Please design the bracket that ties the load port's lower cover to its base, one at each side. The cover is 1.2 mm steel sheet and its weight rests on the base. The bracket only keeps the side wall from swinging in or out when someone knocks it.

Take the base's top and the wall's inner face as datums. The wall has two 5.5 mm holes for M4 screws, 26 mm apart and 45 mm above the base. The screws go in from outside, and with the cover on nobody can reach behind them. The base is 8 mm steel and its edge lies 1.8 mm inside the wall.

A hatch stands 23 mm inside the wall. Its lower edge is notched 54 mm wide, up to 5 mm above the base, and the sheet behind it starts 12 mm above the base. The place is a cleanroom at 15 to 30 °C. Volume is 800 a year.

An angle from one piece of sheet joins the upright wall to the flat base. I laser-cut it from 3 mm aluminium 5052, bend it once with a 4 mm inside radius, and anodise it.

The upright leg is 50 mm wide and 55 mm high and lies flat against the cover. Nobody can hold a nut behind the wall, so two 5.4 mm holes take pressed-in M4 nuts. They sit 45 mm up and 13 mm each side of the middle, in line with the cover's holes.

The foot reaches 26 mm inward. That takes its end just under the hatch, where its 3 mm thickness leaves 2 mm of the notch's height. At 50 mm wide it has 2 mm at each side.

Two 4.5 mm holes for M4 screws into the base lie 19 mm from the wall and 30 mm apart. There the heads clear both the bend and the hatch, and a driver reaches them from above. The bracket is symmetrical, so one piece fits left and right.

The model, in CadQuery:

```python
"""Cover bracket."""

import cadquery as cq

SIDES = (-1, 1)
CLEAR = {3: 3.4, 4: 4.5, 5: 5.5, 6: 6.6, 8: 9}  # ISO 273 medium
CLINCH_HOLE = 5.4
SIDE_SCREW_Z = 145
SIDE_SCREW_PITCH = 26
BASE_Z, BASE_T = 92, 8
COVER_BRACKET, COVER_BRACKET_T, COVER_BRACKET_R, BRACKET_HOLES = (26, 50, 55), 3, 4, [(-19, s * 15) for s in SIDES]  # foot, length and height
BRACKET_NUTS = [(s * SIDE_SCREW_PITCH / 2, SIDE_SCREW_Z - BASE_Z - BASE_T) for s in SIDES]


def make_cover_bracket():
    (foot, length, height), t = COVER_BRACKET, COVER_BRACKET_T
    bracket = (
        cq.Workplane("XZ")
        .polyline([(-foot, 0), (0, 0), (0, height), (-t, height), (-t, t), (-foot, t)])
        .close()
        .extrude(length / 2, both=True)
    )
    bracket = bracket.edges(cq.selectors.NearestToPointSelector((0, 0, 0))).fillet(COVER_BRACKET_R + t)
    bracket = bracket.edges(cq.selectors.NearestToPointSelector((-t, 0, t))).fillet(COVER_BRACKET_R)

    screw_holes = cq.Workplane("XY").pushPoints(BRACKET_HOLES).circle(CLEAR[4] / 2).extrude(t)
    nut_holes = cq.Workplane("YZ").pushPoints(BRACKET_NUTS).circle(CLINCH_HOLE / 2).extrude(-t)
    return bracket.cut(screw_holes).cut(nut_holes)


result = make_cover_bracket()
```
